On the tool half of a robot tool changer, this is what the lock grips. Depths are from the front face of the aluminium tool body.
- It sits in a recess 146 mm across and 11 mm deep, with a 6 mm dowel at (66, 0). M6 screws come from behind on a 130 mm circle, at 15° and every 60°.
- Docked, it must hold the wrist half's steel face 0.2 mm in front of the body.
- A hexagonal boss, 104 mm across flats, enters it, up to about 1 mm off centre at first.
- Six rollers, 16 mm across, come out of the boss flats at 30° and every 60°. Locked, their centres are 12.8 mm deep at radius 47.4 mm. They push outward and must draw the ring towards the wrist.
- Each roller carries up to 7.8 kN along the axis, on 9 mm of its length.
- The tool's six M10 screws arrive from behind on 125 mm, at the rollers' angles, and should load this part directly.
- 300 a year.

Rollers on flat seats mean about 2,300 MPa of contact stress, so the ring is 440C: turned, milled inside, hardened, then ground on the seats, both faces and the rim, which has only 0.05 mm of play in the recess. Threads are cut before hardening.

It is 11.2 mm thick in an 11 mm recess, which gives the 0.2 mm stand-off. The hexagonal opening is 104.6 mm across flats, 0.3 mm clear of the boss on each side, with a 3 mm radius in front to lead it in.

The back edge of each flat is cut at 45° over 4.6 mm, tangent to the locked roller. Outward push becomes an equal pull along the axis, before friction.

The M10 threads run through the full thickness, so the tool's load passes from steel screw to roller without using the aluminium. They share their angle with the seats. The wall between is 4.4 mm where the roller bears but only 0.6 mm at the back face, a thin edge to watch in hardening.

CAD program (FreeCAD, mm):

```python
"""Locking ring."""

from math import cos, radians, sin, sqrt, tan

import FreeCAD as App
import Part
from FreeCAD import Vector

UP = Vector(0, 0, 1)
DOWN = Vector(0, 0, -1)


def circle_of(d, angles, z=0):
    return [Vector(d / 2 * cos(radians(a)), d / 2 * sin(radians(a)), z) for a in angles]


FLATS = range(30, 360, 60)
PLAY = 0.05
REAM_ROOM = 0.6
RECESS_D, RECESS_DEPTH = 146, 11
DOWEL_D, DOWEL_DEPTH = 6, 6
DOWEL_AT = Vector(66, 0, -RECESS_DEPTH)
ISO_CIRCLE = 125
ISO_TAP_D, ISO_TAP_DEPTH = 10, 15
FLANGE_D, FLANGE_LEAD = RECESS_D - PLAY, 0.8
CAVITY_AF = 80
FLANGE_CIRCLE = 130
FLANGE_TAP_D, FLANGE_TAP_CORE, FLANGE_TAP_DEPTH, FLANGE_TAP_DRILLED = 6, 5, 7.5, 9  # blind, in the back of the ring
ROLLER_D = 16
ROLLER_Z = 13
CAM_AF = CAVITY_AF - 2 * PLAY
CAM_Z = 3
CAM_BASE = 5.5
LOCK_ANGLE = 8
ROLLER_R = CAM_AF / 2 - (ROLLER_Z - CAM_Z - CAM_BASE) * tan(radians(LOCK_ANGLE)) + ROLLER_D / 2 / cos(radians(LOCK_ANGLE))
RING_AF, RING_R, RING_LEAD = 104.6, 20, 3
FACE_GAP = 0.2  # the ring stands proud, so that only the hardened faces meet
RING_SEAT = ROLLER_R + ROLLER_D / sqrt(2) - ROLLER_Z + FACE_GAP + RECESS_DEPTH - RING_AF / 2  # 45 degrees, tangent to the locked rollers
TOOL_BOLTS = circle_of(ISO_CIRCLE, FLATS, FACE_GAP)  # they pass the tool body and screw into the steel ring
RING_SCREWS = circle_of(FLANGE_CIRCLE, range(15, 360, 60), -RECESS_DEPTH)


def drill(d, depth, at, way):
    """A drilled hole with its conical end, going from at along way."""
    return [
        Part.makeCylinder(d / 2, depth, at, way),
        Part.makeCone(d / 2, 0, d / 2 * tan(radians(20)), at + way * depth, way),
    ]


def ream(d, depth, at, way):
    return [Part.makeCylinder(d / 2, depth, at, way)] + drill(round(d) - 0.2, depth + REAM_ROOM, at, way)


def hexagon(across, corner, z, height):
    """A hexagonal prism with rounded corners, one of them on +x."""
    points = circle_of(across / cos(radians(30)), range(0, 360, 60), z)
    prism = Part.Face(Part.makePolygon(points + points[:1])).extrude(Vector(0, 0, height))
    uprights = [e for e in prism.Edges if abs(e.CenterOfMass.z - z - height / 2) < 0.01]
    return prism.makeFillet(corner, uprights)


def flange(proud=0):
    disc = Part.makeCylinder(FLANGE_D / 2, RECESS_DEPTH + proud, Vector(0, 0, -RECESS_DEPTH))
    lowest = min(disc.Edges, key=lambda e: e.CenterOfMass.z)
    return disc.makeChamfer(FLANGE_LEAD, [lowest])


def inner_edges(shape, z):
    """The edges of the hexagonal opening at height z."""
    return [e for e in shape.Edges if abs(e.CenterOfMass.z - z) < 0.01 and e.Length < RING_AF]


ring = flange(FACE_GAP).cut(hexagon(RING_AF, RING_R, -RECESS_DEPTH, 2 * RECESS_DEPTH))
ring = ring.makeChamfer(RING_SEAT, inner_edges(ring, -RECESS_DEPTH))
ring = ring.makeFillet(RING_LEAD, inner_edges(ring, FACE_GAP))

holes = [Part.makeCylinder(ISO_TAP_D / 2, ISO_TAP_DEPTH, p, DOWN) for p in TOOL_BOLTS]
for p in RING_SCREWS:
    holes.append(Part.makeCylinder(FLANGE_TAP_D / 2, FLANGE_TAP_DEPTH, p, UP))
    holes.append(Part.makeCylinder(FLANGE_TAP_CORE / 2, FLANGE_TAP_DRILLED, p, UP))
holes += ream(DOWEL_D, DOWEL_DEPTH, DOWEL_AT, UP)

for hole in holes:
    ring = ring.cut(hole)

result = ring.removeSplitter()
Part.show(result)
```
